On the 6 mm journal of a small ball screw, a lock nut has to clamp the inner rings of two bearings, 6 x 17 x 6 each, from outside their housing. The nut, M6 x 0.75 and 10 mm across flats, must stand 0.5 mm clear of the housing wall; from there to the nearer ring is 3.6 mm, through a 13.5 mm hole. The inner rings are 9.5 mm in outside diameter. Design the piece that fills this gap, turns with the screw and passes up to 2.7 kN of thrust; 12 a year.

A plain ring does this, provided it touches only what turns.

The outside diameter is 9 mm, just under the inner ring's 9.5 mm, so it cannot rub on the bearing's shield or outer ring. In the 13.5 mm hole it has 2.25 mm all round. The bore of 6.1 mm slides over the journal and its thread.

The length is the gap, 3.6 mm. Both faces must be square, or the nut would bend the journal, so the parted end is faced as well.

The ring's area is π/4 x (9² - 6.1²) = 34 mm². At 2.7 kN that is 79 MPa, which C45 carries easily, and its faces stand up to the nut turning against them. It is turned from bar, tumbled and blackened; a thick coating would spoil the faces.

The model, in build123d:

```python
"""Collar 50."""

import math
from functools import cache
from itertools import product as combinations
from types import SimpleNamespace as Sizes
from build123d import *

METRIC = {
    2.5: Sizes(pitch=0.45, core=2.05, clear=2.9, bore=5, head=4.5, key=2),
    3: Sizes(pitch=0.5, core=2.5, clear=3.4, bore=6.5, head=5.5, key=2.5),
    4: Sizes(pitch=0.7, core=3.3, clear=4.5, bore=8, head=7, key=3),
    5: Sizes(pitch=0.8, core=4.2, clear=5.5, bore=9.5, head=8.5, key=4),
    6: Sizes(pitch=1, core=5, clear=6.6, bore=11, head=10, key=5),
    8: Sizes(pitch=1.25, core=6.8, clear=9, bore=14, head=13, key=6),
}
lead_in = 0.5  # chamfer of seats and spigots
sheet_t = 2
dowel_grip = 0.02
diamond_play, diamond_land, diamond_angle = 0.04, 0.2, 30  # a diamond pin's head: under its hole, its lands by diameter, and its flats
nip = 0.1  # by which a fixed pair of bearings stands out for its retainer to clamp
overrun = 1  # from the end of an axis's range to where its limit sensor trips
base_height = 415
KK60 = Sizes(
    w=60, inner=40, h=28, floor=8, tracks=(14, 23), axis=23, floor_y=14, floor_screw=(5, 12),
    screw_d=12, stub=6, bearing=(8, 22, 7), nut=(1, 12, 5.5), tail=(6, 15, 5), clip=(5, 11),
    slider_l=66, slider_top=33, slider_holes=(15, 13), slider_screw=(5, 10),
    table_l=70, table_w=86, top=50, slot_w=66, slot_z=41.5, wing_y=38, wing_xs=(20, 29), wing_screw=5, dowel=4,
    cover_w=63, cover_z=44, cover_lap=15, cover_holes=(-9, 15, 12.5),
    housing_l=57, housing_z=1, boss=18, window=42, window_z=9.5, recess_z=34, access=7.5,
    end_t=10, end_step=4, end_y=25, end_zs=(7, 23), end_screw=4, flange_t=10, flange_zs=(15, 39),
    retainer=(37, 26, 4), retainer_y=15, buffer=(23, 4),
    sensor_z=12, flag_zs=(37, 45), flag_l=30,
)
KK50 = Sizes(
    w=50, inner=32, h=20, floor=6, tracks=(10, 16), axis=16, floor_y=10, floor_screw=(4, 10),
    screw_d=8, stub=5, bearing=(6, 17, 6), nut=(0.75, 10, 5), tail=(5, 11, 5), clip=(4, 9.3),
    slider_l=58, slider_top=26, slider_holes=(12, 10), slider_screw=(4, 8),
    table_l=60, table_w=70, top=40, slot_w=52, slot_z=33, wing_y=30, wing_xs=(22,), wing_screw=4, dowel=3,
    cover_w=50, cover_z=35, cover_lap=8, cover_holes=(-3.5, 16, 11),
    housing_l=60, housing_z=0, boss=15, window=35, window_z=3, recess_z=29, access=6.2,
    end_t=8, end_step=3, end_y=20.5, end_zs=(4, 16), end_screw=3, flange_t=9, flange_zs=(10, 24),
    retainer=(30, 19, 3), retainer_y=12, buffer=(17, 3),
    sensor_z=9, flag_zs=(29.5, 36.5), flag_l=23,
)
housing_foot = 7
coupling_gap = 4
flag_x = -10
flag_t = 1
sensor_ear = (7, 3)
sensor_ear_t = 2.5
SERVO40 = Sizes(w=40, length=90, cap=(40, 25), pilot=(30, 2.5), circle=46, screw=4, ears=(135, 315), ear_t=5, shaft=(8, 25),
                room=34, rotor=18, bearing=(19, 6), brake=0, heads=(), pads={"Lead plug": (47, 6, 18, 28, 23, 0), "Encoder plug": (78, -5, 23, 26, 22, 0)})
SERVO40B = Sizes(**{**vars(SERVO40), "length": 130, "brake": 40,
                    "pads": {**SERVO40.pads, "Encoder plug": (118, -5, 23, 26, 22, 0), "Brake plug": (72, -6, 17, 19, 26, -15)}})
upright_y = 176
cross_x = -59
adapter_y = upright_y + KK60.top
adapter_t = 10
z_channel_z, tool_z = 463, 353
z_range = (-5, 72)
UP = (0, 0, 1)
DOWN = (0, 0, -1)
RIGHT = (1, 0, 0)
LEFT = (-1, 0, 0)
FRONT = (0, 1, 0)
BASE = Pos(0, 0, base_height)


def place(x, y, z, x_dir=RIGHT, z_dir=UP):
    return BASE * Location(Plane((x, y, z), x_dir, z_dir))


def grid(*axes):
    """Every point with one of the given values on each axis."""
    return list(combinations(*(a if isinstance(a, (tuple, list)) else (a,) for a in axes)))


def both(half, middle=0):
    return (middle - half, middle + half)


def polar(r, angle):
    return (r * math.cos(math.radians(angle)), r * math.sin(math.radians(angle)))


def profile(*corners, mode=Mode.ADD):
    """A closed outline in the open sketch. A third number rounds its corner, or bevels it if negative."""
    face = Face(Wire.make_polygon([c[:2] for c in corners]))
    for u, v, *r in corners:
        if r and r[0]:
            corner = face.vertices().sort_by_distance((u, v, 0))[:1]
            face = face.fillet_2d(r[0], corner) if r[0] > 0 else face.chamfer_2d(-r[0], -r[0], corner)
    add(face, mode=mode)


def spun(*corners):
    """The solid that an outline of (radius, z) sweeps about z."""
    return Solid.revolve(Face(Wire.make_polygon([(r, 0, z) for r, z in corners])), 360, Axis.Z)


def facing(way, *points):
    return [Location(Plane(p, z_dir=way)) for p in points]


def sink(places, *corners):
    """A hole of the given (radius, depth) outline at each place, cut along its -z."""
    cutter = spun((0, 0), *((r, -depth) for r, depth in corners), *([(0, -corners[-1][1])] if corners[-1][0] else []))
    add([spot * cutter for spot in places], mode=Mode.SUBTRACT)


def drill(places, d, depth):
    sink(places, (d / 2, 0), (d / 2, depth))


def thread(places, size, depth):
    """A blind thread, with the tap drill's run-out and point under it."""
    core, floor = METRIC[size].core / 2, depth + 2 * METRIC[size].pitch
    sink(places, (size / 2, 0), (size / 2, depth), (core, depth), (core, floor), (0, floor + 0.36 * core))


def way_of(frame, way):
    return [round(v, 6) for v in (Location((0, 0, 0), frame.orientation) * Pos(way)).position]


class Fasteners:
    """A set of like fasteners that look along `way`; their copies are numbered in the order of the sets."""

    sets = []

    def __init__(self, piece, way, points, frame):
        first = sum(len(s.spots) for s in self.sets if s.piece == piece)
        self.piece, self.way = piece, way_of(frame, way)
        self.spots = [frame * spot for spot in facing(way, *points)]
        self.copies = [f"{piece}-{first + k + 1}" for k in range(len(points))]
        self.sets.append(self)

    def within(self, frame, depth=0):
        return [frame.inverse() * spot * Pos(0, 0, -depth) for spot in self.spots]


class Screws(Fasteners):
    """The points lie on the outer face. The screws pass `grip` before their thread, and their heads lie `sunk` under that face."""

    def __init__(self, size, length, way, points, grip, sunk=0, head="Cap", frame=BASE):
        super().__init__(f"{head} screw M{size}x{length}", way, points, frame)
        self.size, self.length, self.grip, self.sunk, self.head = size, length, grip, sunk, head
        self.depth = math.ceil(2 * (length + sunk - grip + 1.5 * METRIC[size].pitch)) / 2

    def clear(self, frame):
        m, spots = METRIC[self.size], self.within(frame)
        if self.head == "Flat":
            sink(spots, (1.12 * self.size, 0), (m.clear / 2, 1.12 * self.size - m.clear / 2), (m.clear / 2, self.grip))
        elif self.sunk:
            sink(spots, (m.bore / 2, 0), (m.bore / 2, self.sunk), (m.clear / 2, self.sunk), (m.clear / 2, self.grip))
        else:
            drill(spots, m.clear, self.grip)

    def tap(self, frame, through=0):
        spots = self.within(frame, self.grip)
        drill(spots, self.size, through) if through else thread(spots, self.size, self.depth)

    def threads(self, frame, through=0):
        ends = zip(self.within(frame, self.grip), self.within(frame, self.grip + (through or self.depth)))
        return [{"male": False, "d": self.size, "pitch": METRIC[self.size].pitch, "from": list(a.position), "to": list(b.position)} for a, b in ends]

    def solid(self):
        return make_screw(self.head, self.size, self.length)

    def step(self):
        return {"put": self.copies, "from": self.way, "travel": self.length + self.sunk + 2}


class Dowels(Fasteners):
    """ISO 2338 pins. The points lie on the face that they stand out of, and they are pressed `sunk` deep.
    With `wall`, they are driven from behind through a wall so thick."""

    kind = "Dowel"

    def __init__(self, d, length, way, points, sunk, frame=BASE, wall=0):
        super().__init__(f"{self.kind} {d}x{length}", way, points, frame)
        self.d, self.length, self.sunk, self.wall = d, length, sunk, wall

    def ream(self, frame, through=0, mate=False):
        """The holes of the piece that holds the pins, or of its mate."""
        behind = 0 if mate else self.wall
        spots, through = [spot * Rot(180 * bool(mate or behind), 0, 0) for spot in self.within(frame, behind)], through or behind
        r, depth = (self.d / 2, self.length - self.sunk + 0.5) if mate else ((self.d - dowel_grip) / 2, self.sunk + 0.5)
        pilot = self.d / 2 - 0.1
        end = [(r, through)] if through else [(r, depth), (pilot, depth), (pilot, depth + 1), (0, depth + 1 + 0.36 * pilot)]
        sink(spots, (r + 0.3, 0), (r, 0.3), *end)

    def solid(self):
        return make_dowel(self.d, self.length)

    def step(self):
        if self.wall:
            return {"put": self.copies, "from": [0 - v for v in self.way], "travel": self.wall + self.length - self.sunk + 2}
        return {"put": self.copies, "from": self.way, "travel": self.sunk + 2}


class DiamondPin(Dowels):
    """Its lands lie square to the line to its `partner`: it stops the mate turning about that dowel, and leaves their distance free."""

    kind = "Diamond pin"

    def __init__(self, d, length, way, point, partner, sunk, frame=BASE, wall=0):
        super().__init__(d, length, way, [point], sunk, frame, wall)
        self.spots = [frame * Location(Plane(point, Vector(partner) - Vector(point), way))]

    def solid(self):
        return make_diamond_pin(self.d, self.length)


class PinPair(list):
    """A dowel at the first point and a diamond pin at the second, in like holes."""

    def __init__(self, d, length, way, points, sunk, **more):
        first, second = points
        super().__init__([Dowels(d, length, way, [first], sunk, **more), DiamondPin(d, length, way, second, first, sunk, **more)])

    def ream(self, frame, through=0, mate=False):
        for pin in self:
            pin.ream(frame, through, mate)


class Module:
    """One screw module in its place, with its own screws. `number` counts the modules of one size."""

    def __init__(self, name, k, number, frame, length, lead, at, travel, floor_xs, sensor_xs, servo):
        self.name, self.k, self.number, self.frame, self.length, self.lead = name, k, number, frame, length, lead
        self.at, self.sensor_xs, self.servo = at, sensor_xs, servo
        self.along, self.back, self.side, self.up = (way_of(frame, w) for w in (RIGHT, LEFT, FRONT, UP))
        self.face = -k.housing_l - k.flange_t
        self.table = frame * Pos(at, 0, 0)
        self.flag = self.table * Pos(flag_x, k.table_w / 2, k.flag_zs[1])
        self.blade = (sensor_xs[0] - at - min(travel) + overrun - flag_x, sensor_xs[-1] - at - max(travel) - overrun - flag_x)
        self.flange, self.motor = self.on_axis(-k.housing_l), self.on_axis(self.face)
        self.end_block, self.retainer = frame * Pos(length, 0, 0), self.on_axis(nip)
        self.bearings = [self.on_axis(nip - k.bearing[2] * n) for n in (2, 1)]
        self.collar, self.nut = self.on_axis(-k.boss - 0.5), self.on_axis(-k.boss - 0.5 - k.nut[2])
        self.coupling = self.on_axis(coupling_gap - k.housing_l)
        self.plugs = {plug: self.motor * Pos(x, top, -z) * Rot(0, turn, 0) for plug, (z, x, _, _, top, turn) in servo.pads.items()}
        self.tail, self.clip = self.on_axis(length + k.end_t - k.tail[2] - lead_in), self.on_axis(length + k.end_t)
        self.buffers = [self.on_axis(nip + k.retainer[2]), self.on_axis(length - k.buffer[1])]
        self.sensor_y = k.table_w / 2 - 7
        self.sensors = [frame * Pos(x, self.sensor_y, k.sensor_z) for x in sensor_xs]

        e, (cover_x, cover_y, end_cover_y) = k.end_screw, k.cover_holes
        self.floor_screws = Screws(*k.floor_screw, UP, grid(floor_xs, both(k.floor_y), k.floor), k.floor, k.floor_screw[0] + 0.2, frame=frame)
        self.housing_screws = Screws(e, 4 * e, LEFT, grid(-housing_foot, both(k.end_y), k.end_zs), housing_foot, frame=frame)
        self.end_screws = Screws(e, 4 + 2 * e, RIGHT, grid(length + k.end_t - k.end_step, both(k.end_y), k.end_zs), k.end_t - k.end_step, frame=frame)
        between = sum(k.end_zs) / 2  # two pins at each end put the bearings on the nut's line
        self.housing_dowels = PinPair(3, 10, RIGHT, grid(0, both(k.end_y), between), 5, frame=frame)
        self.end_dowels = PinPair(3, 10, LEFT, grid(length, both(k.end_y), between), 5, frame=frame, wall=k.end_t - k.end_step)
        self.retainer_screws = Screws(3, 10, RIGHT, grid(nip + k.retainer[2], both(k.retainer_y), k.axis), nip + k.retainer[2], head="Button", frame=frame)
        under = servo.pilot[1] if servo.pilot[0] > 2 * k.end_y - 8 else 0  # the larger pilot lies over the heads
        self.flange_screws = Screws(e, 10 if under else 12, LEFT, grid(self.face, both(k.end_y), k.flange_zs), k.flange_t, e + 0.2 + under, frame=frame)
        ears = [(*polar(servo.circle / 2, a), -servo.ear_t) for a in servo.ears]
        self.motor_screws = Screws(servo.screw, 4 * servo.screw - 4, DOWN, ears, servo.ear_t, frame=self.motor)
        self.table_screws = self.slider_screws(at)
        self.dowels = PinPair(k.dowel, 4 + 2 * k.dowel, UP, grid(at, both(k.wing_y), k.top), 6, frame=frame)
        self.flag_screws = Screws(3, 5, FRONT, grid(at + flag_x, k.table_w / 2 + flag_t, k.flag_zs), flag_t, head="Button", frame=frame)
        ears = [(x + sensor_ear[0], self.sensor_y + sensor_ear_t, k.sensor_z + sensor_ear[1]) for x in sensor_xs]
        self.sensor_screws = Screws(2.5, 5, FRONT, ears, sensor_ear_t, frame=frame)
        top = k.cover_z + sheet_t
        holes = grid(cover_x, both(cover_y), top) + grid(length + k.end_t / 2, both(end_cover_y), top)
        self.cover_screws = Screws(3, 6, UP, holes, sheet_t, head="Button", frame=frame)

    def on_axis(self, x):
        """A place on the screw's axis whose z runs along the screw and whose y is the module's up."""
        return self.frame * Location(Plane((x, 0, self.k.axis), FRONT, RIGHT))

    def slider_screws(self, at):
        k = self.k
        holes = grid(both(k.slider_holes[0], at), both(k.slider_holes[1]), k.slot_z)
        return Screws(*k.slider_screw, UP, holes, k.slot_z - k.slider_top, k.slider_screw[0] + 0.5, frame=self.frame)

    def shared(self, piece, count=1):
        """The names of this module's copies of a piece that all modules of its size use."""
        return [f"{piece} {self.k.w}-{count * (self.number - 1) + n + 1}" for n in range(count)]

    def own(self, *pieces):
        return [f"{self.name} {piece}-1" for piece in pieces]


Z = Module("Z", KK50, 1, place(cross_x, adapter_y + adapter_t, z_channel_z, DOWN, FRONT), 150, 2, z_channel_z - tool_z, [-z for z in z_range],
           (37, 73, 145), (39, 83, 126), SERVO40B)


def hexagon(across, z0, z1, mode=Mode.ADD):
    with BuildSketch(Plane.XY.offset(z0)) as s:
        RegularPolygon(across / 2, 6, major_radius=False)
    extrude(s.sketch, amount=z1 - z0, mode=mode)


def turned(*corners, mode=Mode.ADD):
    add(spun(*corners), mode=mode)


@cache
def make_screw(head, size, length):
    m, r = METRIC[size], size / 2
    crown, key = {
        "Cap": ([(r, 0), (m.head / 2, 0), (m.head / 2, 0.9 * size), (m.head / 2 - 0.1 * size, size)], m.key),
        "Button": ([(r, 0), (0.95 * size, 0), (0.95 * size, 0.1 * size), (0.75 * size, 0.38 * size), (0.45 * size, 0.55 * size)], 0.62 * size),
        "Flat": ([(r, -0.62 * size), (1.12 * size, 0)], 0.62 * size),
    }[head]
    top = crown[-1][1]
    with BuildPart() as p:
        turned((0, -length), (r - 0.35, -length), (r, 0.35 - length), *crown, (0, top))
        hexagon(key, top - 0.42 * size, top, Mode.SUBTRACT)
    return p.part


@cache
def make_dowel(d, length):
    with BuildPart() as p:
        turned((0, 0), (d / 2 - 0.4, 0), (d / 2, 0.4), (d / 2, length - 0.4), (d / 2 - 0.4, length), (0, length))
    return p.part


@cache
def make_diamond_pin(d, length):
    """Half of it is a round shank. Four flats cut the other half back to a land at +y and one at -y"""
    r, shank, land, tip = (d - diamond_play) / 2, length / 2, diamond_land * d / 2, 0.2 * d
    crest = math.sqrt(r**2 - land**2)
    waist = land + crest * math.tan(math.radians(diamond_angle))
    with BuildPart() as p:
        turned((0, 0), (d / 2 - 0.4, 0), (d / 2, 0.4), (d / 2, shank), (r, shank), (r, length - tip), (r - tip, length), (0, length))
        with BuildSketch(Plane.XY.offset(shank)):
            for side in (1, -1):
                profile((side * land, crest), (side * waist, 0), (side * land, -crest), (side * d, -crest), (side * d, crest))
        extrude(amount=length - shank, mode=Mode.SUBTRACT)
    return p.part


m = Z

bore, _, width = m.k.bearing
with BuildPart() as p:
    with BuildSketch():
        Circle(bore / 2 + 1.5)
        Circle(bore / 2 + 0.05, mode=Mode.SUBTRACT)
    extrude(amount=m.k.boss + 0.5 - 2 * width + nip)

result = p.part
```
